This piece carries a 19 kg servo motor on its machine and holds the front bearing. z = 0 is the joint with the motor's frame, positive toward the machine; angles are anticlockwise from the right, seen from the machine.

- Machine: face at z = 20, 180 square, pilot 114.3 h7 x 3.2, four 13.5 holes on a 200 circle at 45°.
- Frame: bore 161, 33 deep, sealed by a 2 mm O-ring. Four M8 screws at radius 91.5 (60, 150, 240, 330°) end at z = 13.
- Bearing 25 x 62 x 17, z = -7 to 10, entered from the frame side. A ring 90 across and 6.35 thick clamps it with M5 x 16 screws on a 76 circle at 45°.
- Shaft seal 25 x 40 x 7 from z = 13.7, fitted from the machine side. Before it, a circlip 34 across passes to the bearing.
- Winding heads reach z = -3.5 between radii 56 and 68; leave 4 mm of air.

Loads: 955 N radial, 443 N axial, 20 N m. Coolant outside. 1,500 a year.

A356, gravity die cast, suits 1,500 a year and a flange with deep pockets. Walls have at least 1° of draft and machined faces 1.5 mm of stock. Spigot, bearing seat, seal seat and pilot are turned.

The flange is 18 mm thick on a 2 mm collar. Behind it, four pockets reach z = 11 and leave a 9 mm web. Four 6 mm ribs start at z = 1, so the winding heads keep 4.5 mm of air.

The bearing stops against a shoulder at z = 10. The clamp ring lies in a 90.5 mm recess whose floor is 0.3 mm short of the bearing's end, so the ring always grips. Its screw holes are blind and can't leak. The opening behind the seal is 36 mm, which lets the circlip through.

The M8 threads run through the flange, and the screws use 13 mm of them, 1.6 diameters in aluminium.

CAD program (CadQuery, mm):

```python
"""Front bracket."""

import math
import cadquery as cq

SIDE = 180
BOLT_R = 91.5
BOLT_D = 8
BOLT_ANGLES = (60, 150, 240, 330)
CAST_DRAFT, CORE_DRAFT, STOCK = 1, 2, 1.5
SPIGOT_SEAT_D, SPIGOT_PLAY, SPIGOT_L, SPIGOT_IN_R = 161, 0.04, 7, 75
O_GROOVE_D = 157.9
O_GROOVE_W = 2.7
FRAME_R = 87
PAD_HALF = 54.5
COLLAR, FLANGE_T, FLANGE_CORNER, FLANGE_EDGE = 2, 18, 28, 2
FACE_Z = COLLAR + FLANGE_T
MOUNT_PCD, MOUNT_HOLE = 200, 13.5
PILOT_D, PILOT_H, PILOT_IN_D, RECESS_Z = 114.3, 3.2, 100, 21
FRONT_WEB_Z, FRONT_HUB_R, RIB_T = 11, 48, 6
FRONT_BEARING, FRONT_SEAT_Z, FRONT_RELIEF_D = (25, 62, 17), 10, 55  # 6305
SEAL_D = 40
SEAL_Z = 13.7
SEAL_LIP_D = 36
SEAL_LIP_T = 1.5
RETAINER_D = 90
RETAINER_PCD = 76
RETAINER_NIP = 0.3
RETAINER_ANGLES = (45, 135, 225, 315)
RETAINER_PLAY = 0.5
COARSE = {2: 0.4, 3: 0.5, 4: 0.7, 5: 0.8, 8: 1.25}
DRILL_POINT = 0.3  # of the diameter, at 118 degrees
RETAINER_TAP = (5, 12, 15)


def polar(r, angle):
    return r * math.cos(math.radians(angle)), r * math.sin(math.radians(angle))


def tan(angle):
    return math.tan(math.radians(angle))


def turned(points):
    """A solid of (r, z) points, revolved about z."""
    return cq.Workplane("XZ").polyline(points).close().revolve(360, (0, 0, 0), (0, 1, 0))


def blind_thread(d, thread, drilled):
    """The room of a tapped blind hole that goes down from z = 0."""
    core = (d - COARSE[d]) / 2
    return turned([(0, 0), (d / 2, 0), (d / 2, -thread), (core, -thread), (core, -drilled), (0, -drilled - 2 * core * DRILL_POINT)])


def spigot_line(way):
    """(r, z) from the root of a spigot over its O-ring groove to its end; way: +1 or -1 along z."""
    r, groove, land = (SPIGOT_SEAT_D - SPIGOT_PLAY) / 2, O_GROOVE_D / 2, (SPIGOT_L - O_GROOVE_W) / 2
    line = [(r, 0), (r, land), (groove, land), (groove, land + O_GROOVE_W), (r, land + O_GROOVE_W), (r, SPIGOT_L - 0.8), (r - 0.8, SPIGOT_L)]
    return [(radius, way * z) for radius, z in line]


def cross_outline(half, pad_half, r, inside):
    """A round body with four pads."""
    return (
        cq.Sketch()
        .circle(r)
        .rect(2 * half, 2 * pad_half)
        .rect(2 * pad_half, 2 * half)
        .clean()
        .vertices(cq.selectors.BoxSelector((-r, -r, -1), (r, r, 1)))
        .fillet(inside)
        .reset()
    )


SEAT_R = SPIGOT_SEAT_D / 2
FRONT_HUB_Z = FRONT_SEAT_Z - FRONT_BEARING[2] + RETAINER_NIP
RETAINER_SEAT_R = (RETAINER_D + RETAINER_PLAY) / 2
FRONT_INSIDE = [(RETAINER_SEAT_R + 0.5, -SPIGOT_L - STOCK), (RETAINER_SEAT_R, 0.5 - SPIGOT_L - STOCK), (RETAINER_SEAT_R, FRONT_HUB_Z),
                (FRONT_BEARING[1] / 2 + 0.8, FRONT_HUB_Z), (FRONT_BEARING[1] / 2, FRONT_HUB_Z + 0.8), (FRONT_BEARING[1] / 2, FRONT_SEAT_Z), (FRONT_RELIEF_D / 2, FRONT_SEAT_Z),
                (FRONT_RELIEF_D / 2, SEAL_Z - SEAL_LIP_T), (SEAL_LIP_D / 2, SEAL_Z - SEAL_LIP_T), (SEAL_LIP_D / 2, SEAL_Z)]
FRONT_RECESS = [(PILOT_IN_D / 2 + 0.4, FACE_Z + PILOT_H), (PILOT_IN_D / 2, FACE_Z + PILOT_H - 0.4), (PILOT_IN_D / 2, RECESS_Z), (SEAL_D / 2 + 0.3, RECESS_Z), (SEAL_D / 2, RECESS_Z - 0.8), (SEAL_D / 2, SEAL_Z)]
FRONT_PILOT = [(PILOT_D / 2 - 0.5, FACE_Z + PILOT_H), (PILOT_D / 2, FACE_Z + PILOT_H - 0.5), (PILOT_D / 2, FACE_Z)]


def front_casting():
    top, low = FACE_Z + STOCK, -SPIGOT_L - STOCK
    lean = (FRONT_WEB_Z - low) * tan(CORE_DRAFT)

    # flange and pads are drawn face down, then turned over
    flange = (
        cq.Workplane("XY")
        .placeSketch(cq.Sketch().rect(SIDE, SIDE).vertices().fillet(FLANGE_CORNER).reset())
        .extrude(top - COLLAR, taper=CAST_DRAFT)
        .faces(">Z")
        .edges()
        .fillet(FLANGE_EDGE)
    )
    pads = (
        cq.Workplane("XY")
        .placeSketch(cross_outline(SIDE / 2, PAD_HALF + 1.5, FRAME_R + 1, 2))
        .extrude(top + STOCK, taper=CAST_DRAFT)
    )
    casting = flange.union(pads).rotate((0, 0, 0), (1, 0, 0), 180).translate((0, 0, top))

    casting = casting.union(turned([(0, 0), (SEAT_R + STOCK + 0.3, 0), (SEAT_R + STOCK, low), (0, low)]))
    casting = casting.union(turned([(0, top), (PILOT_D / 2 + STOCK + 0.2, top), (PILOT_D / 2 + STOCK, top + PILOT_H), (PILOT_IN_D / 2 - STOCK, top + PILOT_H),
                                    (PILOT_IN_D / 2 - STOCK - 0.2, RECESS_Z + STOCK), (0, RECESS_Z + STOCK)]))

    # four pockets between ribs
    dish = turned([(FRONT_HUB_R, low), (SPIGOT_IN_R, low), (SPIGOT_IN_R - lean, FRONT_WEB_Z), (FRONT_HUB_R + lean, FRONT_WEB_Z)])
    dish = dish.faces(">Z").edges().fillet(3)
    for plane in ("XZ", "YZ"):
        rib = (
            cq.Workplane(plane)
            .polyline([(-RIB_T / 2, 1), (RIB_T / 2, 1), (RIB_T / 2 + lean, top), (-RIB_T / 2 - lean, top)])
            .close()
            .extrude(SIDE / 2, both=True)
        )
        dish = dish.cut(rib)
    casting = casting.cut(dish)

    bore = FRONT_BEARING[1] / 2 - STOCK
    return casting.cut(turned([(0, low), (bore, low), (bore - lean, FRONT_SEAT_Z - STOCK - 2), (bore - lean - 2, FRONT_SEAT_Z - STOCK), (0, FRONT_SEAT_Z - STOCK)]))


far, inner = SIDE, (FRONT_HUB_R + SPIGOT_IN_R) / 2
bracket = front_casting().cut(
    turned([(far, 0), *spigot_line(-1), (inner, -SPIGOT_L), (inner, -SPIGOT_L - 2 * STOCK), (FRONT_INSIDE[0][0], -SPIGOT_L - 2 * STOCK), *FRONT_INSIDE, *FRONT_RECESS[::-1], *FRONT_PILOT, (far, FACE_Z),
            (far, 2 * FACE_Z), (0, 2 * FACE_Z), (0, -FACE_Z), (far, -FACE_Z)])
)
bracket = (
    bracket.copyWorkplane(cq.Workplane("XY", origin=(0, 0, 2 * FACE_Z)))
    .polarArray(MOUNT_PCD / 2, 45, 360, 4)
    .hole(MOUNT_HOLE)
)
bracket = (
    bracket.copyWorkplane(cq.Workplane("XY", origin=(0, 0, 2 * FACE_Z)))
    .pushPoints([polar(BOLT_R, a) for a in BOLT_ANGLES])
    .hole(BOLT_D)  # M8
)
retainer_thread = blind_thread(*RETAINER_TAP).rotate((0, 0, 0), (1, 0, 0), 180)
for a in RETAINER_ANGLES:
    bracket = bracket.cut(retainer_thread.translate((*polar(RETAINER_PCD / 2, a), FRONT_HUB_Z)))

result = bracket
```
